- Moving plate of an indexing slide. It carries a work fixture under four screwdrivers.
- Datum: midway between the two front carriages; y runs rearward.
- Carriages at x ±88, y 0 and 200, each with four M4 threads on a 26 mm square, 5.5 deep, under 5 mm strips.
- Drive bracket below: M5 threads at x ±26, y 227.5.
- Fixture on top: 240 wide, y -33 to 330, with 6 mm dowel holes at x ±105, y 305.
- Two clamp blocks on top at the front corners, with M4 threads from below at x ±92 and ±122, y -29.
- The plate passes between columns 294 apart.
- With the slide forward, 4 mm bits are drawn down at x ±23, y 310, and taken away.
- The drivers press with 275 N, half of it 44 and half 86 mm behind the rear carriages.
- 40 a year.

The plate joins parts from above and below, so I mill it from 15 mm 6061-T6 and anodise it. At 260 x 368 mm it leaves 17 mm to the columns on each side.

The drivers' overhang gives 137 x (44 + 86) = 17.8 N m at the rear carriages. With the screw holes taken off, the section has about 8,500 mm³, so the stress is 2 MPa. The thickness serves the screw heads, which must all sink into the plate.

The carriages' M4 heads go 8.3 mm deep. An M4 x 16 screw then reaches 4.3 mm into a thread of 5.5 mm and can't bottom. The clamp blocks' screws are sunk from below.

Two reamed holes hold the fixture's dowels. Two slots, 14 mm wide and open to the rear, let the bits come down and be led out.

The part in CadQuery (millimetres):

```python
"""Carrier. The brief's datum lies at y = 45 here, and the plate's underside at z = 0."""

import cadquery as cq

SIDES = (-1, 1)
CLEAR = {3: 3.4, 4: 4.5, 5: 5.5, 6: 6.6, 8: 9, 10: 11}
SINK = {3: 6.5, 4: 8, 5: 10, 6: 11, 8: 14, 10: 17}
DOWEL_PRESS = 0.02  # the reamer for a pressed dowel is so much under size
HEAD_Y = 478
PLATE_T = 15
STAGGER = 42
INNER_Y = -123
SPINDLES = [(-67, INNER_Y + STAGGER), (-23, INNER_Y), (23, INNER_Y), (67, INNER_Y + STAGGER)]
RAIL_X = 88
CARRIAGE_Y = (45, 245)
CARRIAGE_HOLES = [(s * 13, t * 13) for s in SIDES for t in SIDES]
CARRIER_W, CARRIER_Y = 260, (7, 375)
CORNER_W = 46
CORNER_D = 18
CORNER_X, CORNER_SCREW_X = CARRIER_W / 2 - CORNER_W / 2, 15
DOWELS = [(s * 105, 350) for s in SIDES]
BIT_WAY_W, BIT_WAY_Y = 14, HEAD_Y + INNER_Y - 5  # the inner bits are drawn down through these slots, and out to the front
NUT_Y = 285
BRACKET_T = 25
BRACKET_SCREWS = [(s * 26, NUT_Y - BRACKET_T / 2) for s in SIDES]


def about(centres, points):
    return [(a + x, b + y) for a, b in centres for x, y in points]


CARRIAGES = [(s * RAIL_X, y) for s in SIDES for y in CARRIAGE_Y]
CORNER_BOLTS = [(s * CORNER_X + t * CORNER_SCREW_X, CARRIER_Y[0] + CORNER_D / 2) for s in SIDES for t in SIDES]

carrier = (
    cq.Workplane("XY", origin=(0, CARRIER_Y[0], 0))
    .box(CARRIER_W, CARRIER_Y[1] - CARRIER_Y[0], PLATE_T, centered=(True, False, False))
)

bit_way_y = (BIT_WAY_Y - BIT_WAY_W / 2, CARRIER_Y[1] + BIT_WAY_W)
bit_way = (
    cq.Workplane("XY", origin=(0, bit_way_y[0], 0))
    .box(BIT_WAY_W, bit_way_y[1] - bit_way_y[0], PLATE_T, centered=(True, False, False))
    .edges("|Z")
    .fillet(6.5)
)
for x, _ in SPINDLES[1:3]:
    carrier = carrier.cut(bit_way.translate((x, 0, 0)))

# Carriage screws, bracket screws and dowels, from the top
carrier = (
    carrier.faces(">Z")
    .workplane(origin=(0, 0, PLATE_T))
    .pushPoints(about(CARRIAGES, CARRIAGE_HOLES))
    .cboreHole(CLEAR[4], SINK[4], 8.3)
    .faces(">Z")
    .workplane(origin=(0, 0, PLATE_T))
    .pushPoints(BRACKET_SCREWS)
    .cboreHole(CLEAR[5], SINK[5], 5.5)
    .faces(">Z")
    .workplane(origin=(0, 0, PLATE_T))
    .pushPoints(DOWELS)
    .hole(6 - DOWEL_PRESS)
)

# Corner bolts, from the underside, where the workplane's y points along -Y
carrier = (
    carrier.faces("<Z")
    .workplane(origin=(0, 0, 0))
    .pushPoints([(x, -y) for x, y in CORNER_BOLTS])
    .cboreHole(CLEAR[4], SINK[4], 4.5)
)

result = carrier
```
